The loader's electrical cabinet, about 90 kg when fitted out, hangs behind the steel column. We need the piece that carries it, one near the top and one near the bottom, 960 mm apart.

Datum is the column's centre plane. The column's back is flat steel, 400 mm wide. The cabinet's wall stands parallel to it, 30 mm away, and reaches from -255 to +365 mm. At each level the wall has two 9 mm holes for M8 screws, at -180 and +232 mm. The screws come from inside the cabinet and reach 15 mm past its wall. A 12 mm air hose runs straight up the middle of the gap at +200 mm and must be held there. Dusty hall, indoors. 120 a year.

The 30 mm gap sets the thickness, so I take 50 x 30 flat bar in S235, sawn to 510 mm and welded across the column's back. It reaches 255 mm each way, which leaves 23 mm beyond the outer screw at +232.

The two M8 holes are drilled and tapped right through the 30 mm, so chips fall out and the screws' 15 mm all engages, nearly twice their diameter. Load hardly matters: 90 kg about 200 mm behind the column pulls the upper bar with some 180 N.

The hose passes through a 14 mm hole down the 50 mm height, at +200. That leaves 8 mm of steel on either side of it and 21 mm to the nearest screw hole, and saves a separate clip.

The part in build123d (millimetres):

```python
"""Cabinet hanger. Its length lies along z, from its end at -255 mm, so the column's centre plane is at z = 255; x is its height and y its thickness."""

from functools import cache
from build123d import *

def grid(xs, ys):
    return [(x, y) for x in xs for y in ys]


AIR_RISER = 200
CAB_NEAR = -255
HANGER_Z = (925, 1885)
CAB_SCREWS = grid((-180, 232), HANGER_Z)
PX = (1, 0, 0)
PY = (0, 1, 0)
NY = (0, -1, 0)
UP = (0, 0, 1)
ORIGIN, CUT = [(0, 0, 0)], Mode.SUBTRACT


def aim(point, axis=UP, x=None):
    """A place at the point, its z along the axis."""
    return Plane(point, x_dir=x or (PY if axis[0] else PX), z_dir=axis).location


def boss(d, length, places=ORIGIN, along=UP, mode=Mode.ADD):
    with Locations(*[aim(p, along) for p in places]):
        Cylinder(d / 2, length, align=(Align.CENTER, Align.CENTER, Align.MIN), mode=mode)


def bore(d, depth, places=ORIGIN, along=UP):
    boss(d, depth, places, along, CUT)


@cache
def make_cabinet_hanger():
    with BuildPart() as part:
        with BuildSketch():
            Rectangle(50, 30)
        extrude(amount=-2 * CAB_NEAR)
        bore(8, 30, [(0, 15, y - CAB_NEAR) for y, z in CAB_SCREWS if z == HANGER_Z[0]], NY)
        bore(14, 50, [(-25, 0, AIR_RISER - CAB_NEAR)], PX)  # leads the air hose
    return part.part


result = make_cabinet_hanger()
```
